A small conveyor spaces washers and nuts before inspection and needs a backbone between its two pulleys; 40 conveyors are built a year. The pulleys are 46 mm in diameter with axes 500 mm apart, and an 80 mm wide belt runs flat over and under the backbone. Upright plates lie against its two sides, 90 mm apart. From the tail pulley's axis, at the pulleys' height, their M6 screws sit at 57 and 77 mm (tail plates), 200, 220, 244 and 264 mm (support columns), 392 mm (tensioning stop), and 423 and 443 mm (head plates). The head plates must slide a few millimetres lengthwise to tension the belt. The load is light: parts of 2 kg at most, and the belt's own pull.

Sliding head plates and nine fixing points on each side suggest a slot rather than drilled holes. A standard 45 x 90 mm profile with 8 mm slots has one along the middle of each narrow side, exactly at pulley height. It is bought in 6063-T6 and only sawn to length, so there is nothing to drill or tap.

Laid flat, it gives the 90 mm between the side plates. Its 45 mm height fits between the belt's two runs, which are 46 mm apart: 0.5 mm is free above and below, so the upper run comes to rest on the beam when parts load it.

The length is 440 mm. Each end stops 30 mm from a pulley's axis, 7 mm clear of its face, which leaves room for the head pulley to be drawn in when the belt is changed.

CAD program (CadQuery, mm):

```python
"""Belt beam. x = 0 is midway between the pulleys' axes, 250 from the tail pulley's."""

import cadquery as cq

BELT_L = 500
BEAM_W, BEAM_H, BEAM_START, SLOT_LIP = 90, 45, 30, 3  # 45 x 90 profile, slot 8

length = BELT_L - 2 * BEAM_START
beam_end = cq.Workplane("YZ", origin=(-length / 2, 0, 0))

slot_mouths = beam_end.rarray(BEAM_W, 1, 2, 1).rect(2 * SLOT_LIP + 2, 8.2).extrude(length)
slots = beam_end.rarray(BEAM_W - 2 * SLOT_LIP - 8.5, 1, 2, 1).rect(8.5, 16).extrude(length)
chambers = (
    beam_end.rarray(31, 1, 2, 1)
    .rect(28, BEAM_H - 7)
    .extrude(length)
    .edges("|X")
    .fillet(2)
)
corner_chambers = (
    beam_end.rarray(BEAM_W - 12, 30, 2, 2)
    .rect(6, 8)
    .extrude(length)
    .edges("|X")
    .fillet(1)
)

beam = (
    beam_end.rect(BEAM_W, BEAM_H)
    .extrude(length)
    .edges("|X")
    .fillet(2)
    .cut(slot_mouths)
    .cut(slots)
    .cut(chambers)
    .cut(corner_chambers)
)

result = beam
```
